The caster beam of a heavy cart rocks by 1.3° each way on a fixed steel pin, slowly but all day. A bearing is wanted at each end of the beam's pivot tube.

- Pin diameter 89.75 mm.
- The tube has a 110 mm bore, chamfered 1 mm at each end, is 150 mm in outside diameter and 238 mm long. A grease nipple enters at the middle of its length, and grease must reach both bearings.
- The tube sits between two steel faces 250 mm apart, which are flat out to at least 140 mm in diameter.
- The beam presses upward with up to 149 kN, which acts as much as 230 mm ahead of or behind the tube's middle. Along the pin it pushes with 46 kN at the drives' rated pull and up to 92 kN at a stall, either way. If a kerb stops the wheels, this push acts at the floor, 705 mm below the pin.
- Indoor dust; fitters can grease it, but it should not need replacing often.
- 80 a year.

Slow rocking under high load, with thrust both ways, calls for a greased bronze bush with a flange. Rolling bearings would wear in one spot at 1.3°.

The bush is 85 mm long over all. The two centres are 163 mm apart, so the worse bush takes 149 × (0.5 + 230/163) = 285 kN. On its 90 mm bore, less the grease groove in it, that is 39 MPa, which greased phosphor bronze bears at this slow rocking. A kerb adds up to 92 × 705/163 = 398 kN, or 55 MPa more; that short peak is to be tested. The 5 mm flange, 140 mm across, takes the thrust: 92,000 over about 8300 mm² is 11 MPa. Two flanges on the 238 mm tube make 248, so 1 mm stays free at each side.

The body is 110.09 mm for a press fit in the tube. Pressing closes the bore a little, and the 0.25 mm over the pin leaves room for that.

Each bush goes 80 mm into the tube. The 78 mm between the two stays open as a grease chamber under the nipple, which feeds both. But 1.3° slides the bore only 1 mm over the pin, too little to draw grease in where the load shuts the gap, and a plain bore would have nothing to take it there. So two straight grooves, 5 mm wide and 2 mm deep, run along the bore from the inner end to 10 mm short of the flange's face; the bush is pressed in with one groove at the top and one at the bottom. It is to be greased with the cart jacked up until the beam hangs: that opens the gap under the pin, and the grease spreads into it from the groove. Turned from bar or tube, and the grooves milled.

The model, in CadQuery:

```python
"""Pivot bush."""

import cadquery as cq

PIN_D = 90
LINER_D = 110
LINER_FLANGE = 5
GROOVE_W = 5
GROOVE_DEPTH = 2
GROOVE_END = 10  # from the flange's face

LENGTH = 85
FLANGE_D = 140
EDGE = 1  # chamfer of the turned edges
ROOT = 0.8  # fillet behind the flange

bore_r = PIN_D / 2
liner_r = (LINER_D + 0.09) / 2
flange_r = FLANGE_D / 2

# half the section, revolved about z
bush = (
    cq.Workplane("XZ")
    .moveTo(bore_r + EDGE, 0)
    .lineTo(flange_r - EDGE, 0)
    .lineTo(flange_r, EDGE)
    .lineTo(flange_r, LINER_FLANGE - EDGE)
    .lineTo(flange_r - EDGE, LINER_FLANGE)
    .lineTo(liner_r + ROOT, LINER_FLANGE)
    .tangentArcPoint((liner_r, LINER_FLANGE + ROOT), relative=False)
    .lineTo(liner_r, LENGTH - EDGE)
    .lineTo(liner_r - EDGE, LENGTH)
    .lineTo(bore_r + EDGE, LENGTH)
    .lineTo(bore_r, LENGTH - EDGE)
    .lineTo(bore_r, EDGE)
    .close()
    .revolve(360, (0, 0, 0), (0, 1, 0))
)

# pressed in with y upright: one grease groove at the top, one at the bottom
groove = (
    cq.Workplane("XY", origin=(0, 0, GROOVE_END))
    .box(GROOVE_W, PIN_D + 2 * GROOVE_DEPTH, LENGTH - GROOVE_END, centered=(True, True, False))
    .edges("|Y and <Z")
    .fillet(2)
)

result = bush.cut(groove)
```
